- The axle of a leg joint in a walking robot. It stays with the fixed side, and a link turns on it through 240° at most. Datum: the link's mid-plane; positions run along the axle.
- Fixed side: a bevel wheel with a 4 mm bore from −10.5 to −4.3 mm, whose M2 cone-point screw meets the axle at −8.8 mm. An arm with a 4.01 mm hole lies at 6 to 8.5 mm. A wall closes the wheel's end at −10.5 mm.
- Moving side: two PTFE-lined bushes for a 4 mm shaft, at −4.25 to −0.25 and 9.3 to 13.3 mm, with a 0.2 mm shim outside the second.
- The axle must hold the link endwise and turn a hollow-shaft sensor (4 mm D-bore, flat 1.5 mm from its axis) that lies beyond 14.5 mm. Seen from the sensor's end, this flat stands 90° anticlockwise from the wheel's screw.
- Worst load: 26 N sideways on a foot 188 mm away.
- It goes in from the sensor's side.
- Twelve a year.

The foot's load makes 4.9 N m, which the bushes take as a couple of 360 N, 13.6 mm apart. The outer one hangs 4 mm beyond the arm. That bends the 4 mm shaft with 1.46 N m, or 235 MPa. Hardened 420 stainless carries this easily and gives the bushes a hard face. The shaft is turned, hardened and ground to 3.99 mm.

A 7 mm collar at 13.5 mm bears on the shim and holds the link endwise. A 1 mm groove beside it gives the grinding wheel's corner somewhere to run out. The inner end stops 0.2 mm short of the wall, so the collar seats first.

Beyond the collar a 3 mm stub with a flat 1.5 mm from the axis turns the sensor directly.

A conical dimple at −8.8 mm takes the wheel's screw. It locks the shaft both endwise and in rotation, and so sets the sensor's zero.

The model, in CadQuery:

```python
"""Pivot shaft."""

import cadquery as cq

PILOT_PLAY = 0.04
BEARING_PLAY = 0.01
LEAD_IN = 0.3
GEAR_ARM_Y = 10.5
OUTER_LUG = (9, 13.5)
PIVOT_D, COLLAR_D, COLLAR_L, PIVOT_STUB, PIVOT_SHORT, PIVOT_FLAT = 4, 7, 0.8, 3, 0.2, 1.5
RUN_OUT_D, RUN_OUT_W = 3.7, 1  # groove for the grinding wheel's corner at the collar
DIMPLE_D = 1.8
WHEEL_SET_Y = 8.8


def shaft_end(d, z, way):
    """A chamfered end of a shaft at z; way is the direction in which the shaft goes on."""
    return [(d / 2 - LEAD_IN, z), (d / 2, z + way * LEAD_IN)]


PIVOT_FROM, COLLAR_TO = PIVOT_SHORT - GEAR_ARM_Y, OUTER_LUG[1] + COLLAR_L
PIVOT_TO, PIVOT_FIT, RUN_OUT_FROM = COLLAR_TO + PIVOT_STUB, PIVOT_D - BEARING_PLAY, OUTER_LUG[1] - RUN_OUT_W
RUN_OUT = [(PIVOT_FIT / 2, RUN_OUT_FROM), (RUN_OUT_D / 2, RUN_OUT_FROM), (RUN_OUT_D / 2, OUTER_LUG[1])]
PIVOT_JOURNAL = [*shaft_end(PIVOT_FIT, PIVOT_FROM, 1), *RUN_OUT, (COLLAR_D / 2, OUTER_LUG[1]), (COLLAR_D / 2, COLLAR_TO)]
PIVOT_END = [*shaft_end(PIVOT_D - PILOT_PLAY, PIVOT_TO, -1), ((PIVOT_D - PILOT_PLAY) / 2, COLLAR_TO)]


def make_pivot_shaft():  # along z, with the link's mid-plane at z = 0; the sensor's flat faces +y, the dimple +x
    shaft = (
        cq.Workplane("XZ")
        .polyline([(0, PIVOT_FROM), *PIVOT_JOURNAL, *PIVOT_END[::-1], (0, PIVOT_TO)])
        .close()
        .revolve(360, (0, 0, 0), (0, 1, 0))
    )
    flat = cq.Workplane("XY", origin=(0, PIVOT_FLAT, COLLAR_TO)).box(
        PIVOT_D, PIVOT_D, PIVOT_STUB, centered=(True, False, False)
    )
    dimple = cq.Solid.makeCone(
        DIMPLE_D / 2, 0, DIMPLE_D / 2, pnt=cq.Vector(PIVOT_D / 2, 0, -WHEEL_SET_Y), dir=cq.Vector(-1, 0, 0)
    )
    return shaft.cut(flat).cut(cq.Workplane(obj=dimple))


result = make_pivot_shaft()
```
